Seven cables and hoses, of 22, 20, 19, 10, 10, 4 and 4 mm, have to come down 0.9 m from an energy chain's moving end to a welding robot's slide. The upright asked for here guides them and pulls the chain along; 100 are built a year.

Measure from its bottom outer corner. A hollow arm, 120 mm high and 100 mm wide, leaves inwards at the bottom. A hollow head, 80 mm high and 100 mm wide, leaves inwards at the top, which is at 895 mm. Both are welded on, and the cables pass through both corners. A 40 mm square outrigger is welded to the outer face at 485 mm; a balancer hangs on it 463 mm out, 7 kg with its load. Chain drag is 100 N at the top, along the boom. The chain's tray passes 175 mm inward of the outer face.

The upright has to be hollow and open into its neighbours at both corners. A rectangular tube with two mitres does that with two saw cuts and no machining.

I take 100 x 80 x 4 mm in S235. The 100 mm width equals that of arm and head, so the sides line up for welding. The 80 mm depth keeps 95 mm from the chain's tray. Inside, 92 x 72 mm gives 6,600 mm² for cables that fill 1,160 mm², so they can be threaded one after another, plugs aside.

The outer face is the full 895 mm. The inner face is shorter by 120 mm at the bottom and 80 mm at the top, so each cut follows the diagonal of its corner.

Loads are small. Chain drag bends the foot with 100 N × 0.84 m = 84 N m, or 2.1 MPa, and the balancer adds about 1 MPa. Cable room sets the section, and the outrigger needs no local stiffener.

The model, in CadQuery:

```python
"""Tow post, drawn lying down: x runs up it from the bottom outer corner, and z inwards from the middle of its depth, so the outer face is at z = -40."""

import cadquery as cq

PLATE = 25
ARM_Z = 2860
RISER_PORT_Z = 82
ADAPTER_T = PLATE - 2
RISER_Z = ARM_Z + ADAPTER_T
TOW_TOP = 3800
TOW_D = 100
TOW_W = 80
TOW_ARM_H = 120
TOW_T = 4


def box_tube(w, h, wall, length):
    """Rectangular hollow section to EN 10219."""
    outer = cq.Workplane("YZ").rect(w, h).extrude(length).edges("|X").fillet(2 * wall)
    inner = cq.Workplane("YZ").rect(w - 2 * wall, h - 2 * wall).extrude(length).edges("|X").fillet(wall)
    return outer.cut(inner)


TOW_ARM_Z = RISER_Z + RISER_PORT_Z
TOW_LOW = TOW_ARM_Z - TOW_ARM_H / 2
TOW_POST_L = TOW_TOP - TOW_LOW
height = TOW_W
length = TOW_POST_L
start = TOW_ARM_H
end = TOW_W

tube = box_tube(TOW_D, height, TOW_T, length)
side = (
    cq.Workplane("XZ")
    .polyline([(0, -height / 2), (length, -height / 2), (length - end, height / 2), (start, height / 2)])
    .close()
    .extrude(TOW_D / 2, both=True)
)

result = tube.intersect(side)
```
